This piece closes each end of a small robot's frame, ties its two side frames to the base plate and carries a sensor. Heights count from the base plate's top, depths inward from the end plane. The side frames' inner faces are 212 mm apart; beside this piece they run from 65 to 146 mm up, with M5 clearance holes 14 mm in, at 79 and 113 mm. The base plate is 160 mm wide here, with M4 threads 65 mm either side of the centre, 14 mm in. A laser scanner (60 mm square, 170 g, four M4 threads on a 44 mm square) stands 131 mm up, centred 38 mm in; at the tail a camera mast uses the two inner positions. A bumper carrier bears on the end plane, with M4 screws 70 mm off centre at 114 mm, and pushes steadily with up to 360 N. Leads pass inward through the middle. Dry indoor use; 600 a year.

Five neighbours meet here in three directions, which suits one bent sheet better than a plate with brackets. It is laser-cut from 2 mm S235 and bent four times, always to the same side: a foot, two side flanges and a shelf.

The flanges stand 211.6 mm apart over all, so the piece drops between the frames with 0.2 mm a side, part of which the paint takes up. They take M5 clinch nuts, because nobody can hold a nut inside. The foot's holes are 5 mm for M4, since the side frames set the position and the foot has to follow.

The shelf is 76 mm wide and 70 mm deep, enough for the scanner's screws with 10 mm to the edge. The mast fits two of the same four holes, so one part serves both ends. A 110 x 80 mm window lets the leads through. The carrier's push meets the web flat, beside the side frames' ends. Powder coat protects the steel.

CAD program (build123d, mm):

```python
"""Bulkhead. Ties the side frames to the base plate at each end; its shelf carries the scanner or the rear camera.

Drawn in its place at the robot's front: z counts up from the ground and y forward from the robot's middle,
so the base plate's top lies at z = 39 and the end plane at y = 392.
"""

from build123d import *

wall = 3
skirt_z = 32
base_z, base_t = skirt_z + wall, 4
floor_z = base_z + base_t
base_nose_x = 80
side_x = 106
side_end = 392
side_arch_z = 104
bulkhead_t, bulkhead_top, bulkhead_flange = 2, 170, 24
bulkhead_screw_y, bulkhead_screw_zs, bulkhead_foot_x = 378, (118, 152), 65
carrier_screw_x, carrier_screw_z = 70, 153
shelf_w, shelf_l, scanner_y, scanner_pitch = 76, 70, 354, 44
clearance = {3: 3.4, 4: 4.5, 5: 5.5, 6: 6.6, 8: 9}
clinch_hole = {4: 5.4, 5: 6.4, 6: 8.7}
UP = (0, 0, 1)
DOWN = (0, 0, -1)
BACK = (0, -1, 0)
SIDES = (1, -1)                                      # right, left


def at(point, z_dir=UP, x_dir=None):
    """The place at a point whose z axis looks along z_dir."""
    return Plane(point, x_dir=x_dir, z_dir=z_dir).location


def grid(dx, dy, x=0, y=0):
    """The corners of a hole pattern."""
    return [(x + i * dx / 2, y + j * dy / 2) for i in (-1, 1) for j in (-1, 1)]


def facing(y):
    """The plane across the robot at y, with x to the right and its own y up; it looks backward."""
    return Plane.XZ.offset(-y)


def bores(d, depth, places):
    """Holes of one size, each from its place down its z axis."""
    return [place * Solid.make_cylinder(d / 2, depth, Plane((0, 0, -depth))) for place in places]


def flange(start, end, inward, way, height, t, r=None):
    """A right-angled bend with its leg. start to end is the sharp outer corner; the flat lies toward inward and ends r + t from it."""
    r = r or t
    start, end, inward, way = map(Vector, (start, end, inward, way))
    with BuildPart() as leg:
        with BuildSketch(Plane(start, x_dir=inward, z_dir=inward.cross(way))):
            with BuildLine():
                RadiusArc((r + t, 0), (0, r + t), r + t)
                Polyline((0, r + t), (0, height), (t, height), (t, r + t))
                RadiusArc((t, r + t), (r + t, t), -r)
                Line((r + t, t), (r + t, 0))
            make_face()
        extrude(amount=(end - start).length, dir=(end - start).normalized())
    return leg.part


carrier_spots = [(s * carrier_screw_x, carrier_screw_z) for s in SIDES]
bulkhead_x = side_x - 0.2
shelf_spots = grid(scanner_pitch, scanner_pitch, 0, scanner_y)

t, bend, y, foot_x = bulkhead_t, 2 * bulkhead_t, side_end, base_nose_x - 6
half = [(foot_x, floor_z + bend), (foot_x, side_arch_z - 20), (bulkhead_x - bend - 6, side_arch_z), (bulkhead_x - bend, side_arch_z), (bulkhead_x - bend, bulkhead_top - bend - 2),
        (shelf_w / 2, bulkhead_top - bend - 2), (shelf_w / 2, bulkhead_top - bend)]
with BuildPart() as bulkhead:
    with BuildSketch(facing(y)):
        Polygon(*half, *[(-x, z) for x, z in reversed(half)], align=None)
        with Locations((0, 105)):
            RectangleRounded(110, 80, 12, mode=Mode.SUBTRACT)
        with Locations(carrier_spots):
            Circle(clinch_hole[4] / 2, mode=Mode.SUBTRACT)
    extrude(amount=t)
    add(flange((-foot_x, y, floor_z), (foot_x, y, floor_z), UP, BACK, bulkhead_flange, t))
    add(flange((-shelf_w / 2, y, bulkhead_top), (shelf_w / 2, y, bulkhead_top), DOWN, BACK, shelf_l, t))
    for s in SIDES:
        add(flange((s * bulkhead_x, y, side_arch_z), (s * bulkhead_x, y, bulkhead_top - bend - 2), (-s, 0, 0), BACK, bulkhead_flange, t))
        add(bores(clinch_hole[5], t, [at((s * bulkhead_x, bulkhead_screw_y, z), (s, 0, 0)) for z in bulkhead_screw_zs]), mode=Mode.SUBTRACT)
    add(bores(clearance[4] + 0.5, t, [Pos(s * bulkhead_foot_x, bulkhead_screw_y, floor_z + t) for s in SIDES]), mode=Mode.SUBTRACT)
    add(bores(clearance[4], t, [Pos(x, y, bulkhead_top) for x, y in shelf_spots]), mode=Mode.SUBTRACT)

result = bulkhead.part
```
